Outer body of a C14 mains plug on a short cord, pulled from rack outlets by hand. Depths run from the mouth.

- Mating recess 24.25 x 16.3 mm with two cut corners on the earth's side, 17 deep.
- A rigid pin carrier forms the middle of the recess's floor: face 19.5 x 11 mm, then from 18.2 to 20.3 deep a flange 23 x 13 mm. Two cheeks, 1.5 x 8.2 mm at x = ±10.6, run back to 42.8. The carrier must not come out.
- Three crimped pins and their cores behind the carrier, insulated.
- PVC-sheathed cord, 6.5 mm across, its sheath ending 42 deep. It may move 2 mm under 60 N, and must not kink at the exit.
- Two flat faces for finger and thumb.
- Within 34 x 24 mm, so that neighbouring outlets stay free, and 75 mm long.
- Indoors, never opened; 100,000 a year.

I mould soft PVC over the wired carrier. It closes in front of the flange and so locks the carrier in, buries the crimps and fuses to the sheath. The bond is 24 mm long, so 60 N makes 60 / (π × 6.5 × 24) = 0.12 MPa.

The shroud is 30.5 x 21.5 mm, with walls of about 3.1 and 2.6 mm round the recess. The recess has its nominal size at half depth, which shares out the draft, and a 0.7 mm lead-in at the mouth.

Behind the shroud the body narrows to a grip 26 mm wide, 15 thick and 24 long. The shroud's step gives the fingers something to push on, and the cheeks inside stiffen it. A pull is held by friction on the two flat faces alone: at a coefficient of about 0.5, 50 N takes a pinch of 50 / (2 × 0.5) = 50 N, which finger and thumb can give.

The sleeve tapers from about 14 to 11.6 mm and ends at 66. Five slots, cut from alternate sides, let it bend with the cord. They stop at 4.5 mm radius, which leaves 1.25 mm over the sheath.

The part in CadQuery (millimetres):

```python
"""Plug body."""

import cadquery as cq
from math import cos, pi, radians, sin, sqrt, tan

draft = 0.6
slope = tan(radians(draft))
thin_wall = 1.2
cord_d = 6.5
straight = 111
core_d, core_circle, bare = 2.3, 1.4, 0.5
wire_d, crimp_l = 1.05, 4  # a crimp closes the 1.0 mm2 of loose strands to 0.87
sheath_in_plug = -42
lip_round = 0.6
side_web = 1.2
recess_w, recess_h, recess_depth, recess_key, recess_r, lead_in = 24.25, 16.3, 17, 4.6, 2.5, 0.7
pin_pitch, earth_offset = 14, 4
pin_places = [(-pin_pitch / 2, -earth_offset / 2), (pin_pitch / 2, -earth_offset / 2), (0, earth_offset / 2)]
shroud_w, shroud_h, shroud_l, shroud_key, shroud_r = 30.5, 21.5, 21.5, 6.6, 5.5
handle_w, handle_end_w, handle_z = 26, 25, -45.5
handle_h = 15
sleeve_d, sleeve_end_d, sleeve_z = 14.2, 11.6, -66
cut_w, cut_z, cut_pitch, cut_past, cut_floor, cut_count = 1.7, -48.5, 3.5, 0.8, 4.5, 5
bridge_w, bridge_h, bridge_t, flange_w, flange_h, fin_t, fin_l = 19.5, 11, 3.3, 23, 13, 1.5, 9
cheek_x, cheek_h, cheek_l, prong_h, prong_l = 10.6, 8.2, 22.5, 3.6, 20
shoulder_z = -1.3
barrel_d, barrel_bore, lug_z = 2.9, 1.7, -9.5


def level(z):
    return cq.Workplane("XY", origin=(0, 0, z))


def symmetric(half):
    return [(-y, z) for y, z in reversed(half)] + half


live, neutral, earth = range(3)


def sleeve_slots(x, z, floor_r):
    """Pockets in both halves of a sleeve, down to a round floor."""
    length, depth = 12, 12
    grow = 2 * depth * tan(radians(1.5))
    return (
        cq.Workplane("XZ", origin=(x, -side_web / 2, z))
        .slot2D(length, cut_w)
        .workplane(offset=depth)
        .slot2D(length + grow, cut_w + grow)
        .loft(ruled=True)
        .mirror("XZ", union=True)
        .cut(cq.Workplane("XY").circle(floor_r).extrude(100, both=True))
    )


def sheath_end(z):
    return level(-straight).circle(cord_d / 2).extrude(z + straight)


def pin_barrels():
    """Seamless barrels that the crimp closes to a hexagon; z = 0 is the recess's floor."""
    crimp_z = lug_z + crimp_l
    area = pi / 4 * (barrel_d**2 - barrel_bore**2 + wire_d**2)
    crimps = level(lug_z).pushPoints(pin_places).polygon(6, 2 * sqrt(area / (1.5 * sqrt(3)))).extrude(crimp_l)
    barrels = level(crimp_z).pushPoints(pin_places).circle(barrel_d / 2).extrude(shoulder_z - crimp_z)
    return crimps.union(barrels)


def fin(height, length, x, y=0):
    """A drafted fin on the back of the carrier."""
    shrink = 2 * slope * length
    return (
        cq.Workplane("XY", origin=(x, y, -bridge_t))
        .rect(fin_t, height)
        .workplane(offset=-length)
        .rect(fin_t - shrink, height - shrink)
        .loft(ruled=True)
    )


def pin_carrier_outside():
    """z = 0 is the recess's floor. The PVC closes in front of its flange and round its fins."""
    fin_h = bridge_h - 1
    carrier = level(0).placeSketch(keyed(bridge_w, bridge_h, 3, 2)).extrude(-thin_wall)
    carrier = carrier.union(level(-bridge_t).placeSketch(keyed(flange_w, flange_h, 2, 2)).extrude(bridge_t - thin_wall))
    for x in (pin_pitch / 4, -pin_pitch / 4):  # partitions between the barrels, which run on beside the earth core
        carrier = carrier.union(fin(fin_h, fin_l, x))
        carrier = carrier.union(fin(prong_h, prong_l, x, (fin_h - prong_h) / 2))
    for x in (cheek_x, -cheek_x):  # cheeks that stiffen the grip and keep its PVC thin
        carrier = carrier.union(fin(cheek_h, cheek_l, x))
    return carrier


def keyed(width, height, key, radius):
    """The C14 outline, with two cut corners on the earth's side."""
    x, y = width / 2, height / 2
    points = symmetric([(x - key, y), (x - slope * (y - key), y - key), (x, 0), (x - slope * y, -y)])
    return (
        cq.Sketch()
        .polygon([*points, points[0]])
        .vertices("<Y")
        .fillet(radius)
        .reset()
        .vertices(cq.selectors.BoxSelector((-x - 1, 1, -1), (x + 1, y + 1, 1)))
        .fillet(radius * 0.6)
        .reset()
    )


def handle_section(width):
    corner = width / 2 - slope * handle_h
    points = symmetric([(corner, handle_h / 2), (width / 2, 0), (corner, -handle_h / 2)])
    return cq.Sketch().polygon([*points, points[0]]).vertices("<Y or >Y").fillet(1.8).reset()


def plug_outside():
    def drafted_end(z):
        """What is cut away below an end that rises to both sides."""
        reach = 20
        rise = 2 * slope * reach
        outline = [(-reach, z + rise), (0, z), (reach, z + rise), (reach, z - 5), (-reach, z - 5)]
        return cq.Workplane("YZ").polyline(outline).close().extrude(reach, both=True)

    shroud = (
        cq.Workplane("XY")
        .placeSketch(keyed(shroud_w, shroud_h, shroud_key, shroud_r))
        .extrude(-shroud_l - 0.1)
        .faces("<Z or >Z")
        .edges()
        .fillet(lip_round)
        .cut(drafted_end(-shroud_l))
    )
    handle = (
        cq.Workplane("XY")
        .placeSketch(
            handle_section(handle_w).moved(cq.Location((0, 0, 1 - shroud_l))),
            handle_section(handle_end_w).moved(cq.Location((0, 0, handle_z))),
        )
        .loft(ruled=True)
        .faces("<Z")
        .edges()
        .fillet(1)
        .cut(drafted_end(handle_z))
    )
    top = (0, handle_z + 1)
    sleeve_profile = (
        cq.Sketch()
        .polygon([top, (sleeve_d / 2, handle_z + 1), (sleeve_end_d / 2, sleeve_z), (0, sleeve_z - 0.2), top])
        .vertices(cq.selectors.NearestToPointSelector((sleeve_end_d / 2, sleeve_z, 0)))
        .fillet(0.8)
        .reset()
    )
    sleeve = cq.Workplane("XZ").placeSketch(sleeve_profile).revolve(360, (0, 0, 0), (0, 1, 0))

    body = shroud.union(handle).union(sleeve)
    for row in range(cut_count):
        body = body.cut(sleeve_slots((-1) ** row * (cut_past - 6), cut_z - row * cut_pitch, cut_floor))
    return body


def plug_recess():
    """It has the standard's sizes at half depth."""
    sections = []
    for z, grow in ((-recess_depth, -slope * recess_depth), (-lead_in, slope * recess_depth), (0, slope * recess_depth + 2 * lead_in)):
        section = keyed(recess_w + grow, recess_h + grow, recess_key + 0.3 * grow, recess_r + grow / 2)
        sections.append(section.moved(cq.Location((0, 0, z))))
    return cq.Workplane("XY").placeSketch(*sections).loft(ruled=True)


def plug_insert():
    """Carrier, pins, cores and sheath, as they lie in the mould."""
    hard = [part.translate((0, 0, -recess_depth)) for part in (pin_carrier_outside(), pin_barrels())]
    return [*hard, *[plug_lead(pole) for pole in (live, neutral, earth)], sheath_end(sheath_in_plug)]


core_places = [(-core_circle * sin(radians(angle)), core_circle * cos(radians(angle))) for angle in (120, 240, 0)]
plug_bow = 2.2


def lead(start, crimp, bow):
    """A core from the sheath's end to its crimp, where it is stripped."""
    end = crimp - cq.Vector(0, 0, bare)
    run = cq.Vector(0, 0, (end.z - start.z) / (3 if bow else 2.5))
    belly = [(start + end) * 0.5 + cq.Vector(0, bow * 8 / 3, 0)] if bow else []
    path = cq.Workplane("XY").bezier([start, start + run, *belly, end - run, end])
    core = cq.Workplane("XY", origin=start.toTuple()).circle(core_d / 2).sweep(path)
    strands = (
        cq.Workplane("XY", origin=(crimp.x, crimp.y, crimp.z + crimp_l))
        .circle(wire_d / 2)
        .extrude(-crimp_l - bare - 0.2)
    )
    return core.union(strands)


def plug_lead(pole):
    start = cq.Vector(*core_places[pole], sheath_in_plug)
    return lead(start, cq.Vector(*pin_places[pole], lug_z - recess_depth), plug_bow * (pole == earth))


body = plug_outside()
for room in (plug_recess(), *plug_insert()):
    body = body.cut(room)

result = body
```
